The cap shuts the top of a motor spindle, whose shaft passes through it at 7000 rpm. Datum: spindle axis, z = 0 on the cooling jacket's top.
- Jacket: 170 mm outside, with a recess 134 mm wide and 4 mm deep. Its flange, 8 mm thick, must be clamped to the housing below, which has three M6 threads evenly spaced on a 155 mm circle, one of them at +y.
- Shaft: 30 mm in diameter, with spanner flats from z 28 to 38.
- A water joint sits on the shaft. Its collar, 46 mm wide at z 42, throws off leaks; none may run into the motor.
- The joint's stay stands on z 20 and is held by an M5 screw at x 64.
- Motor socket: thread M20 × 1.5, 10 mm long, seated on z 20 at y −52.
- Air from the upper journal must escape round the shaft.
- Room at 20 to 25 °C; 120 a year.

Water above and a live motor below decide the shape. Round the shaft's hole stands a weir, 42 mm wide and 6 mm high, so a leak that lies on the cap can't run in there. The joint's collar reaches 2 mm further out than the weir and drips outside it. The weir ends at z 26, 2 mm under the flats, so a spanner still fits.

The hole is 34 mm wide. The 2 mm gap round the shaft lets the bearing's air blow out, and this flow also keeps mist away.

The cap carries little more than a socket and a stay, so it is turned from aluminium. A pilot 3 mm high centres it in the jacket. It is 20 mm thick, which gives the socket a full thread and lets the stay's M5 hole end blind; a through hole would be a way in for water. Three sunk M6 screws hold cap and jacket together on the housing.

Sealant shuts two other ways in. What stands in the screws' sinks can creep down their holes, and a bare joint between cap and jacket would let it through to the motor. So before the cap is screwed down, its underside gets an unbroken ring of silicone sealant between pilot and screw holes, where the face is 7 mm wide. The silicone is a neutral-cure one, as the acetic kind can corrode the motor's copper. The socket's thread goes right through the cap, so the socket is screwed in with thread sealant. Both are renewed whenever their joint has been opened.

The part in FreeCAD (millimetres):

```python
"""Spindle cap. The jacket's top, z = 0 in the brief, is z = 440 here."""

import math
import FreeCAD as App
import Part
from FreeCAD import Vector


def polar(radius, angle):
    return radius * math.cos(math.radians(angle)), radius * math.sin(math.radians(angle))


def circle(diameter, count, z, start=0):
    """Points on a bolt circle."""
    return [Vector(*polar(diameter / 2, start + 360 * k / count), z) for k in range(count)]


PITCH = {2: 0.4, 3: 0.5, 4: 0.7, 5: 0.8, 6: 1, 8: 1.25, 10: 1.5, 12: 1.75, 16: 2, 24: 3}
CLEAR = {2: 2.4, 3: 3.4, 4: 4.5, 5: 5.5, 6: 6.6, 8: 9, 10: 11, 12: 13.5, 16: 17.5}
COUNTERBORE = {2: 4.4, 3: 6, 4: 8, 5: 10, 6: 11, 8: 15, 10: 18, 12: 20, 16: 26}
RUN = 0.05
SPINDLE_D = 170
SPINDLE_Z = (118, 440)
JACKET_FLANGE_Z = 432
SPINDLE_CAP_T = 20
SPINDLE_CAP_PILOT = (134, 3)
SPINDLE_CAP_SCREWS = {
    "m": 6,
    "grip": SPINDLE_Z[1] + 13 - JACKET_FLANGE_Z,  # from the head's seat to the start of the thread
    "seats": circle(155, 3, SPINDLE_Z[1] + 13, 90),
    "sink": 7,  # depth of the counterbore
}
SPINDLE_SOCKET_AT, SPINDLE_SOCKET_M = Vector(0, -52, SPINDLE_Z[1] + SPINDLE_CAP_T), 20
CAP_BORE = 34
CAP_WEIR = (42, 6)
SPINDLE_TOP = SPINDLE_Z[1] + SPINDLE_CAP_T
UNION_STAY_X = 50
UNION_STAY_T = 1
UNION_STAY_SCREW = {
    "m": 5,
    "length": 12,
    "grip": UNION_STAY_T,
    "seats": [Vector(UNION_STAY_X + 14, 0, SPINDLE_TOP + UNION_STAY_T)],
}


def bore(diameter, depth, mouth):
    """A cylinder that goes down from its mouth."""
    return Part.makeCylinder(diameter / 2, depth, mouth - Vector(0, 0, depth))


def drill(m, grip, seats, sink):
    """Clearance holes and counterbores."""
    holes = []
    for seat in seats:
        mouth = seat + Vector(0, 0, sink)
        holes += [bore(CLEAR[m], grip + sink, mouth), bore(COUNTERBORE[m], sink, mouth)]
    return holes


def core_size(d, pitch):
    return round(d - pitch + 0.01, 1)


def tap(m, length, grip, seats):
    """Blind tapped holes; they are drilled two pitches deeper."""
    pitch = PITCH[m]
    depth = length - grip + 2 * pitch
    holes = []
    for seat in seats:
        mouth = seat - Vector(0, 0, grip)
        holes += [bore(core_size(m, pitch), depth + 2 * pitch, mouth), bore(m, depth, mouth)]
    return holes


foot = SPINDLE_Z[1] - SPINDLE_CAP_PILOT[1]
shoulder = SPINDLE_Z[1]
crest = SPINDLE_TOP + CAP_WEIR[1]
pilot_r = (SPINDLE_CAP_PILOT[0] - RUN) / 2
flange_r = SPINDLE_D / 2
weir_r = CAP_WEIR[0] / 2
bore_r = CAP_BORE / 2

# The ends, shoulders and mouths have a lead-in
lead = 0.5
outline = [
    (pilot_r - lead, foot),
    (pilot_r, foot + lead),
    (pilot_r, shoulder),  # from here to the screw holes the face takes a ring of silicone sealant
    (flange_r - lead, shoulder),
    (flange_r, shoulder + lead),
    (flange_r, SPINDLE_TOP - lead),
    (flange_r - lead, SPINDLE_TOP),
    (weir_r, SPINDLE_TOP),
    (weir_r, crest - lead),
    (weir_r - lead, crest),
    (bore_r + lead, crest),
    (bore_r, crest - lead),
    (bore_r, foot + lead),
    (bore_r + lead, foot),
]
profile = Part.makePolygon([Vector(r, 0, z) for r, z in outline + outline[:1]])
cap = Part.Face(profile).revolve(Vector(0, 0, 0), Vector(0, 0, 1), 360)

# The socket's thread goes right through the flange and the pilot, and takes thread sealant
socket = bore(SPINDLE_SOCKET_M, SPINDLE_CAP_T + SPINDLE_CAP_PILOT[1] + 1, SPINDLE_SOCKET_AT)
cap = cap.cut([socket] + drill(**SPINDLE_CAP_SCREWS) + tap(**UNION_STAY_SCREW))

result = cap
Part.show(result)
```
